The drawer of our benchtop heat sealer needs a shield behind the plate. With the drawer open, it has to fill the housing's mouth so that a 12 mm test finger can't reach the 190 °C platen inside.

It stands on the tray's top face, which has two M4 threads, 8 mm deep, 46 mm to each side of the centreline. Heights are from that face, depths from the line through the threads.

- **Mouth, drawer open:** 156 mm wide, 3 mm corner radii, upper edge at 51 mm. Its wall lies 10 to 12.5 mm behind the threads.
- **On the 150 mm travel:** the part passes between two columns, 146 mm from face to face, and under the hot platen at 47 mm.
- **Drawer shut:** a bulkhead stands 17 mm behind the threads.

Users load plates just in front of it and wipe it with 70% ethanol. We need 800 a year.

Every gap in the mouth must stay under 12 mm, but the columns and the platen limit how large the shield can be. At 142 mm wide it clears each column by 2 mm and leaves 7 mm at each side of the mouth. At 44 mm high it runs 3 mm below the platen and leaves 7 mm above. The top corners have a 3 mm radius, and the gap across them is 9.9 mm.

It is an angle of 1.5 mm stainless 304, laser cut and bent once. Bare stainless takes the ethanol, so no coating has to pass 3 mm under a hot platen. The upright's front face is 10 mm behind the screws, which puts it inside the thickness of the mouth's wall. With the drawer shut, 5.5 mm is left to the bulkhead.

Two 4.5 mm holes take M4 screws. They end 6 mm short of the bend, so bending doesn't distort them. Tumbling removes the burrs, since hands work close to the edges.

The model, in CadQuery:

```python
"""Baffle. Rides on the tray behind the plate, and shuts the mouth while the drawer is out.

Drawn in the sealer's coordinates with the drawer shut: the tray's top face is at z = 56,
the line through its threads at y = 19, and the sealer's front is toward -Y.
"""

import cadquery as cq

DOOR_Y = -121
SHEET = 1.5
STROKE = 150
TRAY_T = 12
TRAY_Z = 44
BAFFLE_W, BAFFLE_Y, BAFFLE_TOP = 142, DOOR_Y + STROKE, 100
BAFFLE_SCREWS = [(s * 46, BAFFLE_Y - 10) for s in (-1, 1)]
CLEAR = {3: 3.4, 4: 4.5, 5: 5.5, 6: 6.6}

y, z = BAFFLE_Y + SHEET, TRAY_Z + TRAY_T  # outer faces of the bend

# Sheet bent to an inside radius of one thickness
baffle = (
    cq.Workplane("YZ", origin=(-BAFFLE_W / 2, 0, 0))
    .moveTo(BAFFLE_SCREWS[0][1] - 6, z)
    .lineTo(y - 2 * SHEET, z)
    .tangentArcPoint((y, z + 2 * SHEET), relative=False)
    .lineTo(y, BAFFLE_TOP)
    .lineTo(y - SHEET, BAFFLE_TOP)
    .lineTo(y - SHEET, z + 2 * SHEET)
    .tangentArcPoint((y - 2 * SHEET, z + SHEET), relative=False)
    .lineTo(BAFFLE_SCREWS[0][1] - 6, z + SHEET)
    .close()
    .extrude(BAFFLE_W)
    .faces(">Z")
    .edges("|Y")
    .fillet(3)
)

screw_holes = (
    cq.Workplane("XY", origin=(0, 0, z))
    .pushPoints(BAFFLE_SCREWS)
    .circle(CLEAR[4] / 2)
    .extrude(SHEET)
)

result = baffle.cut(screw_holes)
```
